Between a generator's engine room and its hot-air chamber, a wall must stop heated air from flowing back. Take x from its middle and z from its lower edge. The enclosure is 1,016 mm wide outside, with 2 mm sides; from z = 1,611 its roof slopes in at 25 degrees to a flat at z = 1,655. Sides and roof are parted at the wall, which stands in their joint. M6 bolts fix it between the side flanges of engine room and chamber at x = ±486, z = 85.5 and every 360 mm up to 1,525.5, and to the roof's flange at x = 0 and ±340, z = 1,637. Centred at z = 655, a cooler 812 wide and 1,000 high blows through it; a foam seal 40 mm wide, 820 × 1,040 inside, is glued to the wall round it. An exhaust pipe of 90 mm, at 350 °C, passes at x = 190, z = 1,470, in a steel guide plate with M6 bolts on a 130 mm square. We need 1,000 yearly.

The wall carries little load but must be tight and stand damp, hot air. One flat sheet of 2 mm 5052 aluminium does this. Its neighbours already have flanges, so it needs no folds: the laser cuts outline, openings and holes in one pass, and powder coat follows.

The outline is 1,012 mm wide, which keeps its edges 2 mm short of the enclosure's outer faces; it stands between the side flanges, so it needs no play there. It follows the roof's slopes to z = 1,655.

The cooler's opening is 780 × 1,000 mm with corners of 20 mm radius. That leaves 20 mm of sheet inside the foam seal on every side, so the seal is backed over its full width, and it covers only 16 mm of the cooler at each side.

For the exhaust I cut a 130 mm hole. It keeps the aluminium 20 mm away from the hot pipe, and the steel guide plate closes the gap.

The part in build123d (millimetres):

```python
"""Bulkhead."""

import math
from dataclasses import dataclass
from build123d import *

LEFT, RIGHT = -1, 1
SIDES = (LEFT, RIGHT)
SKID_H = 175
WIDTH = 1016
EAVE = 1786
HALF = WIDTH / 2
T = 2
WALL_H = EAVE - SKID_H
BULKHEAD_Y = 2740
SCREW_IN = 22
ROOF_RISE = 44
ROOF_PITCH = 25
TURBO_X = 190
FAN_Z = 830
PACK_X, CORE_Z = 410, 500
SILENCER_Z = 1645
GUIDE_BOLT_PITCH = 130
BULKHEAD_PORT = 130
X, Y, Z = Vector(1, 0, 0), Vector(0, 1, 0), Vector(0, 0, 1)
WAY = {"x": X, "y": Y, "z": Z}
CUT = Mode.SUBTRACT


def tan(degrees):
    return math.tan(math.radians(degrees))


def row_of(count, pitch, middle=0):
    return [middle + pitch * (k - (count - 1) / 2) for k in range(count)]


def spot(at, *point):
    """A point of the frame at, in the product's frame."""
    return (at * Pos(*point)).position


def heading(at, way):
    return spot(at, *way) - at.position


def facing(point, way):
    return Plane(origin=point, z_dir=way).location


def outline(points):
    """Sketch of a closed outline; a third number rounds that corner."""
    with BuildSketch() as sketch:
        Polygon(*[p[:2] for p in points], align=None)
        for p in points:
            if len(p) > 2 and p[2]:
                fillet(sketch.vertices().sort_by_distance((*p[:2], 0))[0], p[2])
    return sketch.sketch


def oblong(u0, u1, v0, v1, r=0):
    return [(u0, v0, r), (u1, v0, r), (u1, v1, r), (u0, v1, r)]


def prism(axis, start, end, section, mode=Mode.ADD, at=(Location(),)):
    """Extrudes a section, or a pattern of it, along an axis. Its coordinates are y, z for x; x, z for y; x, y for z."""
    plane = {"x": Plane.YZ.offset(start), "y": Plane.XZ.offset(-start), "z": Plane.XY.offset(start)}[axis]
    sketch = outline(section) if isinstance(section, list) else section
    places = [place if isinstance(place, Location) else Pos(*place) for place in at]
    extrude([plane.location * place * face for place in places for face in sketch.faces()], amount=end - start, dir=WAY[axis], mode=mode)


def disc(d, bore=0):
    with BuildSketch() as sketch:
        Circle(d / 2)
        if bore:
            Circle(bore / 2, mode=CUT)
    return sketch.sketch


def holes(axis, start, end, d, at=((0, 0),)):
    prism(axis, start, end, disc(d), CUT, at)


def turned(profile, origin=(0, 0, 0), way=Z, mode=Mode.ADD):
    """Revolves a profile of (radius, length) about an axis."""
    revolve(facing(origin, way) * (Plane.XZ * outline(profile)), Axis(origin, way), mode=mode)


ROOF_RUN = ROOF_RISE / tan(ROOF_PITCH)
RIDGE_X = HALF - ROOF_RUN
BULKHEAD_AT = Pos(0, BULKHEAD_Y, SKID_H)
GUIDE_AT = Pos(TURBO_X, BULKHEAD_Y + T, SILENCER_Z)
CLEARANCE = {3: 3.4, 4: 4.5, 5: 5.5, 6: 6.6, 8: 9, 10: 11, 12: 13.5}
RIVET_PLAY = 0.3  # as cut; the powder coat takes half of it
CLINCH = {4: (5.4, 7.9, 2), 5: (6.4, 8.7, 2), 6: (8.7, 11, 4)}  # shank, body, height


@dataclass
class Fix:
    """A pattern of like screws or rivets, given in the frame at: the points under their heads, the way the heads face,
    the thickness that they clamp, and the depth of the thread, or of the sheet that carries their clinch nuts."""
    screw: str
    at: Location
    points: list
    way: Vector
    grip: float
    into: float = 0
    nut: str = ""

    def __post_init__(self):
        self.d, self.length = map(int, self.screw.split()[-1].lstrip("M").split("x"))
        self.places = [self.at * facing(p, self.way) for p in self.points]
        self.out = heading(self.at, self.way)


def drill(at, *fixes):
    """The holes of these fastenings, in a piece that stands at at."""
    bores = []
    for fix in fixes:
        steps = [(fix.d + RIVET_PLAY if "Rivet" in fix.screw else CLEARANCE[fix.d], 0, fix.grip)]
        if fix.into:
            steps.append((CLINCH[fix.d][0] if fix.nut == "Clinch nut" else fix.d, fix.grip, fix.grip + fix.into))
        with BuildPart() as bore:
            turned([(0, 0), *[(d / 2, -z) for d, *span in steps for z in span], (0, -fix.grip - fix.into)])
        bores += [at.inverse() * place * bore.solid() for place in fix.places]
    add(bores, mode=CUT)


def seam(at, points, way, grip=T, into=T):
    """M6 bolts into clinch nuts."""
    return Fix("Bolt M6x16" if grip + into > 5 else "Bolt M6x12", at, points, way, grip, into, "Clinch nut")


def by_side(fix):
    return {side: fix(side) for side in SIDES}


HERE = Location()
UPRIGHT_Z = row_of(5, 360, SKID_H + WALL_H / 2)
BULKHEAD_BOLTS = by_side(lambda s: seam(HERE, [(s * (HALF - SCREW_IN), BULKHEAD_Y + 2 * T, z) for z in UPRIGHT_Z], Y, 2 * T))
ROOF_END = seam(HERE, [(x, BULKHEAD_Y + T, EAVE + ROOF_RISE - 18) for x in row_of(3, 340)], Y)
GUIDE_BOLTS = Fix("Bolt M6x12", GUIDE_AT, [(x, T, z) for x in row_of(2, GUIDE_BOLT_PITCH) for z in row_of(2, GUIDE_BOLT_PITCH)], Y, 2 * T, nut="Nut")

with BuildPart() as p:
    prism("y", 0, T, [(T - HALF, 0), (HALF - T, 0), (HALF - T, WALL_H), (RIDGE_X, WALL_H + ROOF_RISE), (-RIDGE_X, WALL_H + ROOF_RISE), (T - HALF, WALL_H)])
    prism("y", 0, T, oblong(20 - PACK_X, PACK_X - 20, -CORE_Z, CORE_Z, 20), CUT, [(0, FAN_Z - SKID_H)])
    holes("y", 0, T, BULKHEAD_PORT, [(TURBO_X, SILENCER_Z - SKID_H)])
    drill(BULKHEAD_AT, ROOF_END, GUIDE_BOLTS, *BULKHEAD_BOLTS.values())

result = p.part
```
